This plate closes one side of a paint robot's shoulder and carries its belt drive, with 840 N m of peak torque passing through it. With the joint axis as origin and x toward the motor, it takes a gear ring with a 50 boss and ten M8 screws on a 144 circle, and a servo at x = 175 with a 70 pilot and four M6 threads on 90, turned 24° from square, which needs 3 mm of belt adjustment along x. The housing behind has M8 threads at (105, 72), (118, 42), (160, 72), (212, 72), (172, -72) and (212, -72), dowel holes of 8 at (132, 72) and (192, -72), and air passages at (186, 72), for an M6 nozzle, and (215, -48); a gasketed cover, round at radius 100 and square at x = 240, sits on a 14 wide rim with nine M5 screws: five at radius 93, every 45° from (0, 93) by (-93, 0) to (0, -93), and four at (120, ±93) and (226, ±93). Yearly need: 40.

Gear and motor must keep their distance and stay parallel, so both bear on the plate's flat back, milled in one set-up from 6061.

The plate is 14 thick. A pocket 8 deep leaves the 14 wide rim for the gasket and a floor of 6, and the M8 heads lie flush with the rim. The rim has nine M5 threads for the cover.

The gear ring's screws each pass 840 / (0.072 × 10) = 1.2 kN. Toward the housing, friction carries the torque. With an assumed preload of 18 kN and friction of 0.15, six M8 at a mean 75 mm from their centre hold 6 × 2.7 × 0.075 = 1.2 kN m. The dowels only locate.

The motor's pilot and its four screws sit in slots 3 mm longer than they are wide, which gives the belt its adjustment.

The part in build123d (millimetres):

```python
"""Shoulder cheek."""

import math
from collections import namedtuple
from types import SimpleNamespace as Sizes
from build123d import *

SLOPE = 21  # of the shoulder's covers
ARM_ZERO = 45  # the middle of this joint's travel lies so far below level
LEAD = 0.5  # lead-in chamfer
POINT = 0.18  # of a 140 degree drill, in diameters
PITCH = {2.5: 0.45, 3: 0.5, 4: 0.7, 5: 0.8, 6: 1, 8: 1.25, 10: 1.5, 12: 1.75, 16: 2}
CLEAR = {2.5: 2.9, 3: 3.4, 4: 4.5, 5: 5.5, 6: 6.6, 8: 9, 10: 11, 16: 17.5}
SUNK = 8  # across the seat of a cone-point screw M8
CHEEK, CHEEK_FLOOR = 14, 6
SHOULDER = Sizes(
    r=100, length=240, span=None, rim=14, screw=5, hub=90, hub_r=97, ring=92, cheek=130, far=-130,
    skirt=5, crown=25, flat_r=74, dome=18,
    cover_rim=14,
    flange_d=160, flange_t=16, flange_pcd=144, flange_m=8, flange_n=10, body_d=127, gear_length=66,  # cup gear, size 40
    out_d=90, out_pcd=68, out_m=10, out_seat=21, out_washer=2, spline_d=102, seal_d=145, far_boss=128, floor=12, plug_z=107,
    motor_at=175, motor_turn=ARM_ZERO - SLOPE, teeth=36, belt=20, cheek_dowel=8,
    nozzle=(186, 72), vent=(215, -48), middle=180 + ARM_ZERO - SLOPE, zero=(75, 0), zero_d=10,
    cheek_screws=[(105, 72), (160, 72), (212, 72), (212, -72), (172, -72), (118, 42)], cheek_dowels=[(132, 72), (192, -72)],
)
ELBOW = Sizes(
    r=75, length=181, span=106, rim=11, screw=4, hub=67, hub_r=73, ring=69, cheek=96, far=-96,
    skirt=7, crown=22, flat_r=52, dome=14,
    cover_rim=13,  # wider than the gasket, for a sound wall behind the screws' seats
    flange_d=107, flange_t=10, flange_pcd=96, flange_m=5, flange_n=10, body_d=86, gear_length=52,  # cup gear, size 25
    out_d=60, out_pcd=42, out_m=8, out_seat=15, out_washer=0, spline_d=64, seal_d=100, far_boss=138, floor=11, plug_z=76,
    motor_at=140, motor_turn=45, teeth=20, belt=12, cheek_dowel=6,
    nozzle=(131, 30), vent=(118, -27), middle=180, zero=(67, 210), zero_d=6,
    cheek_screws=[(111, 55), (138, 45), (138, -45), (111, -55)], cheek_dowels=[(125, 51), (125, -51)],
)
JOINTS = {"shoulder": SHOULDER, "elbow": ELBOW}
VENT_D = 10
SLOT = 3  # belt adjustment; the motor is drawn along it with a spring balance
INPUT_BOSS = 50
SERVOS = {
    "swivel": Sizes(side=80, pilot=70, pcd=90, m=6, body=80, stator=88, brake=34, encoder=26, shaft=19, shoulder=12, reach=26.5),
    "shoulder": Sizes(side=80, pilot=70, pcd=90, m=6, body=80, stator=112, brake=34, encoder=26, shaft=19, shoulder=6, reach=25.5),
    "elbow": Sizes(side=55, pilot=32, pcd=46, m=4, body=55, stator=94, brake=30, encoder=24, shaft=14, shoulder=6, reach=17.5),  # round, held by its face
    "rod": Sizes(side=40, pilot=30, pcd=46, m=4, body=38, stator=52, brake=28, encoder=22, shaft=8, shoulder=3, reach=18),
}
UP = (Align.CENTER, Align.CENTER, Align.MIN)
DOWN = (Align.CENTER, Align.CENTER, Align.MAX)
CUT = Mode.SUBTRACT


def level(z):
    return Plane.XY.offset(z)


def polar(r, angle):
    return r * math.cos(math.radians(angle)), r * math.sin(math.radians(angle))


def bolt_circle(pcd, count, start=0):
    return [polar(pcd / 2, start + 360 * k / count) for k in range(count)]


def oblong(x0, x1, r0, r1=None, z=0):
    """Two round ends on the x axis, joined by straight sides."""
    r1 = r1 or r0
    side = math.degrees(math.acos((r0 - r1) / (x1 - x0)))
    (ax, ay), (bx, by) = polar(r0, side), polar(r1, side)
    with BuildSketch(level(z)) as sketch:
        with BuildLine():
            ThreePointArc((x0 + ax, ay), (x0 - r0, 0), (x0 + ax, -ay))
            Line((x0 + ax, -ay), (x1 + bx, -by))
            ThreePointArc((x1 + bx, -by), (x1 + r1, 0), (x1 + bx, by))
            Line((x1 + bx, by), (x0 + ax, ay))
        make_face()
    return sketch.sketch


def tongue(x0, x1, r, corner=0, z=0):
    """A round end about x0 and a square end at x1."""
    with BuildSketch(level(z)) as sketch:
        with BuildLine():
            ThreePointArc((x0, r), (x0 - r, 0), (x0, -r))
            Polyline((x0, -r), (x1, -r), (x1, r), (x0, r))
        make_face()
        if corner:
            fillet(sketch.vertices().group_by(Axis.X)[-1], corner)
    return sketch.sketch


def drum(d, z0, z1, mode=Mode.ADD, at=Location()):
    with Locations(at * Pos(0, 0, min(z0, z1))):
        Cylinder(d / 2, abs(z1 - z0), align=UP, mode=mode)


Holes = namedtuple("Holes", "kind d depth places pitch", defaults=[None])
Bore = namedtuple("Bore", "place steps")  # steps: (diameter, depth, is a fit), the widest first


def above(z, points, frame=Location()):
    return [frame * Pos(x, y, z) for x, y in points]


def sink(holes):
    for row in holes:
        with Locations(*row.places):
            Cylinder(row.d / 2, row.depth, align=DOWN, mode=CUT)
            if row.kind in ("tap", "pin", "sunk"):
                pitch = row.pitch or PITCH.get(row.d)
                core, deep = (row.d - pitch, row.depth + 2 * pitch) if row.kind == "tap" else (row.d - 0.2 * (row.kind == "pin"), row.depth + 1)
                Cylinder(core / 2, deep, align=DOWN, mode=CUT)
                with Locations((0, 0, -deep)):
                    Cone(0, core / 2, POINT * core, align=DOWN, mode=CUT)
            if row.kind == "sunk":
                Cone(row.d / 2, SUNK / 2, (SUNK - row.d) / 2, align=DOWN, mode=CUT)


def bore(bores):
    for place, steps in bores:
        mouth = 0
        for d, depth, fit in steps:
            drum(d, -depth, 0, CUT, place)
            if fit:
                with Locations(place * Pos(0, 0, -mouth)):
                    Cone(d / 2, d / 2 + LEAD, LEAD, align=DOWN, mode=CUT)
            mouth = depth


def cheek_outline(joint, inset=0, z=0):
    if joint.span:
        return oblong(0, joint.span, joint.r - inset, z=z)
    return tongue(0, joint.length - inset, joint.r - inset, corner=7, z=z)


def servo_circle(name, turn=0):
    return bolt_circle(SERVOS[name].pcd, 4, 45 + turn)


def rim_screws(joint):
    """The cover's screws, half a rim in from its edge."""
    r = joint.r - math.ceil(joint.rim / 2)
    if not joint.span:
        return [polar(r, angle) for angle in range(90, 271, 45)] + [(x, y) for x in (120, 226) for y in (-r, r)]
    quarter, step = math.pi * r / 2, (math.pi * r + joint.span) / 8
    along = [k * step for k in range(9)]
    half = [polar(r, 180 - math.degrees(s / r)) if s < quarter else (s - quarter, r) if s < quarter + joint.span
            else (joint.span + r * math.sin((s - quarter - joint.span) / r), r * math.cos((s - quarter - joint.span) / r)) for s in along]
    return half + [(x, -y) for x, y in half[1:-1]]


def gear_circle(joint):
    return bolt_circle(joint.flange_pcd, joint.flange_n)


def motor_screws(name):
    joint = JOINTS[name]
    return [(joint.motor_at + x, y) for x, y in servo_circle(name, joint.motor_turn)]


def cheek_holes(name):
    joint = JOINTS[name]
    return [
        Holes("thread", joint.screw, CHEEK, above(CHEEK, rim_screws(joint))),
        Holes("thread", 6, CHEEK_FLOOR, above(CHEEK_FLOOR, [joint.nozzle])),
        Holes("drill", VENT_D, CHEEK_FLOOR, above(CHEEK_FLOOR, [joint.vent])),
        Holes("drill", CLEAR[joint.flange_m], CHEEK_FLOOR, above(CHEEK_FLOOR, gear_circle(joint))),
        Holes("drill", CLEAR[8], CHEEK_FLOOR, above(CHEEK_FLOOR, joint.cheek_screws)),
        Holes("ream", joint.cheek_dowel, CHEEK_FLOOR, above(CHEEK_FLOOR, joint.cheek_dowels)),
    ]


CHEEK_BORES = [Bore(Pos(0, 0, CHEEK_FLOOR), [(INPUT_BOSS, CHEEK_FLOOR, True)])]


def cheek_slots(name):
    """The motor slides in these to tension the belt."""
    with BuildSketch() as sketch:
        with Locations((JOINTS[name].motor_at, 0)):
            SlotCenterToCenter(SLOT, SERVOS[name].pilot + 0.1)
        with Locations(motor_screws(name)):
            SlotCenterToCenter(SLOT, CLEAR[SERVOS[name].m])
    return sketch.sketch


name = "shoulder"

with BuildPart() as cheek:
    extrude(cheek_outline(JOINTS[name]), CHEEK, dir=(0, 0, 1))
    extrude(cheek_outline(JOINTS[name], JOINTS[name].rim, CHEEK_FLOOR), CHEEK, dir=(0, 0, 1), mode=CUT)
    extrude(cheek_slots(name), CHEEK, dir=(0, 0, 1), mode=CUT)
    bore(CHEEK_BORES)
    sink(cheek_holes(name))

result = cheek.part
```
